- Between a robot joint's gear and its main bearing, this part holds the bearing's inner ring down.
- Datum: joint axis, z from the output face.
- Bearing: inner ring 70 mm bore, upper face at z = 31, reaching out to 83.7 mm diameter.
- Hub below: a ledge 78 mm across carries the inner ring. Top at z = 28.4, faced to suit ring and disc as measured, with a 26 mm spigot up through the middle.
- Gear cup above: its boss, 52 mm across, rests at z = 36.2. Outside the boss its thin, flexing floor lies at z = 36.7 and must stay free.
- Eight M8 screws on a 40 mm circle, from 0°, and four 5 mm dowels at 22.5 mm radius, from 22.5°, pass from cup to hub.
- Load: 450 N m of tilt on the bearing, whose rollers run on an 84.2 mm circle.
- 70 a year.

Ledge, ring and disc meet on a circle of about 74 mm. To keep the inner ring seated there, the clamp must exceed 4 × 450 / 0.074 = 24 kN. The M8 screws have far more than that, so the disc shares it out.

It works as a stiff spring. Its rim rests on the bearing, while its middle hangs 0.1 mm above the hub. The screws close that gap and bend the disc, which presses the ring with an estimated 28 kN, still to be tested; the rest of their force goes straight into the hub. Each 0.01 mm of the gap is worth about 3 kN, so the hub must be faced to suit ring and disc as measured. This bending calls for 7075 rather than a softer alloy.

The disc is turned, 7.7 mm thick and 78 mm across. A step of 69.6 mm drops into the bearing's bore, and the 26.04 mm hole fits over the spigot.

Outside the cup's boss the top falls away by 1 mm, so the flexing floor never touches it. The screw holes are 9 mm and the dowel holes 5.03 mm.

CAD program (CadQuery, mm):

```python
"""Clamp disc."""

import cadquery as cq

FIT = 0.02
LEAD = 0.5  # lead-in chamfers
CLEAR = {3: 3.4, 4: 4.5, 5: 5.5, 6: 6.6, 8: 9}  # ISO 273 medium
ROLLER_Z = 18
ROLLER_B = 13
ROLLER_RI = 35
ROLLER_TOP = ROLLER_Z + ROLLER_B
HUB_TOP = 28.5
SEAL_RI = 39
CUP_Z = 36.2
CUP_BORE_R = 13
CUP_BOLT_R = 20
CUP_DOWEL_R = 22.5
CUP_DOWEL_HOLE = 5.03

CLAMP_DISC = [
    (CUP_BORE_R + FIT, HUB_TOP),
    (ROLLER_RI - 0.2, HUB_TOP),
    (ROLLER_RI - 0.2, ROLLER_TOP),
    (SEAL_RI, ROLLER_TOP),
    (SEAL_RI, CUP_Z - 1),
    (26, CUP_Z),
    (CUP_BORE_R + FIT, CUP_Z),
]

disc = (
    cq.Workplane("XZ")
    .polyline(CLAMP_DISC)
    .close()
    .revolve(360, (0, 0, 0), (0, 1, 0))
)
disc = disc.faces("<Z").edges().chamfer(LEAD)
disc = disc.edges(cq.selectors.RadiusNthSelector(-1)).edges("<Z").chamfer(0.3)

disc = (
    disc.faces(">Z")
    .workplane(origin=(0, 0, CUP_Z))
    .polarArray(CUP_BOLT_R, 0, 360, 8)
    .hole(CLEAR[8])
)
disc = (
    disc.faces(">Z")
    .workplane(origin=(0, 0, CUP_Z))
    .polarArray(CUP_DOWEL_R, 22.5, 360, 4)
    .hole(CUP_DOWEL_HOLE)
)

result = disc
```
